Users take the lower end off their pipette to sterilise it. This part holds that end to the handle and is undone by bare or gloved fingers. The datum is the end face of the handle's threaded spigot, with heights running up.

- Spigot: M17 × 1, threaded from 0 to 11.5 mm. The handle's underside lies at 12.5 mm.
- The tip holder's flange is 15.6 mm across and 1.8 mm thick. It must be clamped against the end face. Below it the holder is 13.4 mm across.
- The flange must be fully tight before either thread runs out.
- A thumb on the plunger pushes the holder down with up to 40 N.
- An ejector arm passes behind; keep within 13.5 mm of the axis.
- Steam at 121 °C for 20 minutes, again and again.
- 50,000 a year.

Steam rules out most cheap plastics. PVDF bears it, and it moulds with an unscrewing core for the thread.

The nut is 14 mm high and reaches from −4 to 10 mm, so ten turns engage and 2.5 mm stays free below the handle. Its thread begins 1 mm below the end face and the spigot's runs on 1.5 mm above the nut. The flange is therefore clamped before either ends.

A lip with a 13.7 mm hole holds the flange from below. It overlaps on 44 mm², so 40 N is only 0.9 MPa.

Outside, the nut is about 20 mm across, well within the room beside the arm, and its lower end tapers to 18 mm with a rounded edge. Eighteen grooves, 0.9 mm wide and 0.4 deep, give the fingers hold. They run along the axis and out over the taper at the lower end, where they are widest, so the tool draws straight off downward. Under them about 1 mm of wall is left outside the thread.

The model, in CadQuery:

```python
"""Connecting nut, upright. z = 0 is its lower end, 4 mm below the spigot's end face; NUT_Z is that end's height from the handle's underside."""

import cadquery as cq

SPIGOT_D = 17
SPIGOT_L = 12.5
HOLDER_D = 13.4
HOLDER_FLANGE_D = 15.6
HOLDER_FLANGE_H = 1.8
NUT_D, NUT_Z, NUT_H, NUT_COLLAR, NUT_RIBS, NUT_GROOVE_W, NUT_GROOVE_DEPTH = 20, -16.5, 14, 2.7, 18, 0.9, 0.4
NUT_END_D, NUT_EDGE, NUT_DRAW = 18, 0.4, 1  # both threads run on by NUT_DRAW or more when the flange is clamped
NUT_LIP, NUT_THREAD_Z = -SPIGOT_L - HOLDER_FLANGE_H - NUT_Z, -SPIGOT_L - NUT_DRAW - NUT_Z

r, floor, top = NUT_D / 2, NUT_D / 2 - NUT_GROOVE_DEPTH, NUT_H - NUT_EDGE
hole, recess, bore = HOLDER_D / 2 + 0.15, HOLDER_FLANGE_D / 2 + 0.15, SPIGOT_D / 2
nut = (
    cq.Workplane("XZ")
    .polyline([(hole, 0), (NUT_END_D / 2, 0), (floor - 0.1, NUT_COLLAR), (r, NUT_COLLAR), (r + 0.1, top), (r + 0.1 - NUT_EDGE, NUT_H),
               (bore, NUT_H), (bore, NUT_THREAD_Z), (recess, NUT_THREAD_Z), (recess, NUT_LIP), (hole, NUT_LIP)])
    .close()
    .revolve(360, (0, 0, 0), (0, 1, 0))
    .edges("<Z").edges(cq.selectors.RadiusNthSelector(-1)).fillet(0.6)
)
ends = [cq.Wire.makePolygon([cq.Vector(x, -w, z), cq.Vector(r + 1, -w - 0.2, z), cq.Vector(r + 1, w + 0.2, z), cq.Vector(x, w, z)], close=True)
        for x, w, z in ((floor + 0.1, NUT_GROOVE_W / 2 - 0.12, NUT_H), (floor - 0.05, NUT_GROOVE_W / 2, NUT_COLLAR))]
groove = cq.Solid.makeLoft(ends, True)
grooves = cq.Workplane("XY").polarArray(0, 0, 360, NUT_RIBS).eachpoint(lambda loc: groove.moved(loc))

result = nut.cut(grooves)
```
